An arm that holds a rubber buffer ahead of a rail carriage, one at each end.

- Datum: the carriage's centre, and the top of its 40 mm steel plate.
- The plate ends 650 mm from the centre at one end and 680 mm at the other. A column foot covers it out to 265 mm.
- The buffer's mounting plate sits against the arm's end face, 1,160 mm from the centre. The buffer's axis is 42 mm above the datum.
- At one end, a deck's underside lies 120 mm above the plate and may rest on the arm. Deck beams leave 290 mm of width.
- At the other end, the arm also carries a 16 kg cleaning station, 760 mm from the centre.
- At that end, the rail drive's mounting plate lies 56.5 mm from the arm's centre line on one side, and the wire drum's beam ends 50 mm from it on the other.
- Crash case: 3,000 kg at 500 mm/s, stopped in about 45 mm of buffer travel.
- 120 a year, in a welding hall.

The crash brings 0.5 × 3,000 × 0.5² = 375 J. If the buffer's force rises evenly over 45 mm, it peaks at 2 × 375 / 0.045 = 17 kN.

A length of S355 box section, 100 × 120 × 5 mm, is sawn to 870 mm and welded to the plate. It needs no other work. The 120 mm height fills the room under the deck, so the deck can rest on it, and its flat sides take the cleaning station's bracket.

The arm starts 290 mm from the centre, which leaves 25 mm beside the column foot for welding. At least 360 mm of it then lies on the plate.

The force acts 18 mm below the tube's middle. Compression is 17,000 / 2,100 = 8 MPa, and the offset adds 17,000 × 18 / 73,600 = 4 MPa. Strength therefore doesn't set the wall.

The part in OpenSCAD (millimetres):

```openscad
// Buffer arm. z runs outward from its inner end, 290 mm from the carriage's centre; y is up, from the tube's middle, 60 mm above the plate.

$fn = 96;

TUBE_W = 100;
TUBE_H = 120;
TUBE_WALL = 5;
BUFFER_ARM_Y0 = 290;
BUFFER_ARM_Y1 = 1160;
eps = 0.01;

module oblong(w, h, r) {
    offset(r) offset(delta = -r) square([w, h], center = true);
}

module box_tube(w, h, wall, length) {
    difference() {
        linear_extrude(length) oblong(w, h, 1.5 * wall);
        translate([0, 0, -eps])
            linear_extrude(length + 2 * eps)
                oblong(w - 2 * wall, h - 2 * wall, 0.5 * wall);
    }
}

module carriage_tube(length) {
    box_tube(TUBE_W, TUBE_H, TUBE_WALL, length);
}

carriage_tube(BUFFER_ARM_Y1 - BUFFER_ARM_Y0);
```
